A servo motor's aluminium frame is earthed through its power plug. This part is the motor's half of that contact. Heights are from the floor of the frame's recess.
- Frame: M2 thread, 4.2 deep, in bare aluminium, with a serrated washer 4 across and 0.5 thick on top.
- Plug: takes a round pin of 1.0 diameter, in a hole that ends at 8.3. The plug's face stops at 3.2, and only the pin may stand above that.
- The three live pins reach 6.5. Earth must make contact at least 0.5 before them, and part after them.
- A plastic flange, fitted later, surrounds it with a 4.4 hole.
- It must stay tight through repeated plugging.
- 30,000 a year.

Thread, hexagon and pin in one piece leave no joint inside the contact. At 30,000 a year it is cold-headed from C260 brass wire, with the thread rolled, so no metal is cut away. Tin plating keeps the contact clean and suits the aluminium better than bare brass.

The hexagon is 3.2 mm across flats and 3.7 mm across corners, so the plastic flange drops over it. It is 1.4 mm high and ends at 1.9, well under the plug's face.

The 1 mm pin rises 6.7 mm from the washer to a height of 7.2: 0.7 mm ahead of the live pins and 1.1 mm short of the hole's end. Its tip is chamfered to find the socket.

Below, 4 mm of M2 thread less the washer puts 3.5 mm into the frame.

CAD program (build123d, mm):

```python
"""Earth pin. The motor's half of the earth contact, screwed straight into the frame.

Z points out of the frame; z = 0 is the hexagon's underside, on the washer, 0.5 above the floor of the frame's recess.
"""

from build123d import *

LEAD_IN = 0.3
M2 = 2
SEAT_DEPTH = 1
LOCK_WASHER_T = 0.5
EARTH_PIN_D = 1
EARTH_PIN_H = 6.2
EARTH_HEX_AF = 3.2
EARTH_HEX_H = 1.4
EARTH_THREAD_L = 4


def half_section(points):
    """Half of a round piece: corners (r, y), (r, y, chamfer) or (r, y, -radius)."""
    with BuildSketch() as half:
        with BuildLine():
            Polyline([p[:2] for p in points], close=True)
        make_face()
        for r, y, size in (p for p in points if len(p) == 3):
            corner = half.vertices().sort_by_distance((r, y, 0))[0]
            if size > 0:
                chamfer(corner, size)
            else:
                fillet(corner, -size)
    return half.sketch


tip = EARTH_PIN_H + SEAT_DEPTH - LOCK_WASHER_T
with BuildPart() as pin:
    revolve(Plane.XZ * half_section([(0, -EARTH_THREAD_L), (M2 / 2, -EARTH_THREAD_L, LEAD_IN), (M2 / 2, 0), (EARTH_PIN_D / 2, 0),
                                     (EARTH_PIN_D / 2, tip, EARTH_PIN_D / 4), (0, tip)]), Axis.Z)
    with BuildSketch():
        RegularPolygon(EARTH_HEX_AF / 2, 6, major_radius=False)
    extrude(amount=EARTH_HEX_H)

result = pin.part
```
